The handle of a lifting arm has a sliding grip on an upright post, beside a control box. This part ties the lower ends of the two together. Distances are from the post's axis towards the box.

- Post: its end is 9.9 mm in diameter with an M6 thread, stands 2 mm lower than the box's underside, and must be located sideways.
- Box: flat underside, beginning at 65 mm, with M5 threads at 76 and 98 mm.
- The grip's lower end, 26 mm across, stops on this part, and a spring of 15.5 mm outside and 13.1 mm inside diameter stands on it round the post.
- A hand may push the grip down with 250 N.
- The post must stay parallel to the box, or the grip's ball bushes bind.
- Visible, often touched, near coolant. 150 a year.

Stiffness and a true seat for the post matter here, more than strength. I mill the plate from 6061-T6 flat bar, 132 x 44 x 15 mm. A push of 250 N at the post, 76 mm from the first screw, bends it by about 0.04 mm and stresses it to 13 MPa, so the post stays parallel.

A recess of 10 mm, 2 mm deep, locates the post's end, and an M6 screw comes up through it from below. The recess is smaller than the spring's inside, so the spring stands on flat metal. The grip's end also lands within the 44 mm width.

Two 5.5 mm holes at 76 and 98 mm take the box's screws. Two screws in a row hold the plate's direction as well as its place, once they are tight. Until then the play in their holes lets the post's end swing 2 mm to either side, so the post is set parallel to the box before they are tightened. The ends run 22 mm past the post and 12 mm past the last screw, with 12 mm corner radii for the hand. The corner radii alone would leave the rims of both faces sharp where the hand touches them, so both have a 1 mm chamfer all round. The top face is then still 42 mm wide, for the grip's end of 26 mm. It is anodised dark against coolant and wear.

The model, in OpenSCAD:

```openscad
// Bottom plate. The post's axis stands at x = -170, and the box lies from there toward +x; the top face, under post and box, is z = 0.

$fn = 96;

EPS = 0.01;
CLEAR_M5 = 5.5;  // ISO 273 medium
CLEAR_M6 = 6.6;
PLATE_T = 15;
PLATE_NOSE = 22;
PLATE_R = 12;
RIM = 1;
GRIP_X = -170;
POST_END = 10;
POST_SUNK = 2;
BOX_X = -72;
BOX_BOTTOM_SCREWS = [[-22, 0], [0, 0]];

BOTTOM_PLATE_HOLES = [
    [CLEAR_M5, [for (p = BOX_BOTTOM_SCREWS) [BOX_X + p[0], p[1]]]],
    [CLEAR_M6, [[GRIP_X, 0]]]
];

x0 = GRIP_X - PLATE_NOSE;
x1 = BOX_X + 12;

// from the top face down
module drill(d, deep) {
    translate([0, 0, -deep])
        cylinder(d = d, h = deep + EPS);
}

module corner() {
    translate([0, 0, -PLATE_T])
        cylinder(r = PLATE_R - RIM, h = PLATE_T);
    translate([0, 0, -PLATE_T + RIM])
        cylinder(r = PLATE_R, h = PLATE_T - 2 * RIM);
}

module plate() {
    difference() {
        // the rims of both faces are chamfered, for the hand; the holes stay plain
        hull()
            for (x = [x0 + PLATE_R, x1 - PLATE_R], y = [-1, 1] * (PLATE_NOSE - PLATE_R))
                translate([x, y, 0])
                    corner();

        for (hole = BOTTOM_PLATE_HOLES, p = hole[1])
            translate(p)
                drill(hole[0], PLATE_T + EPS);

        translate([GRIP_X, 0])
            drill(POST_END, POST_SUNK);
    }
}

plate();
```
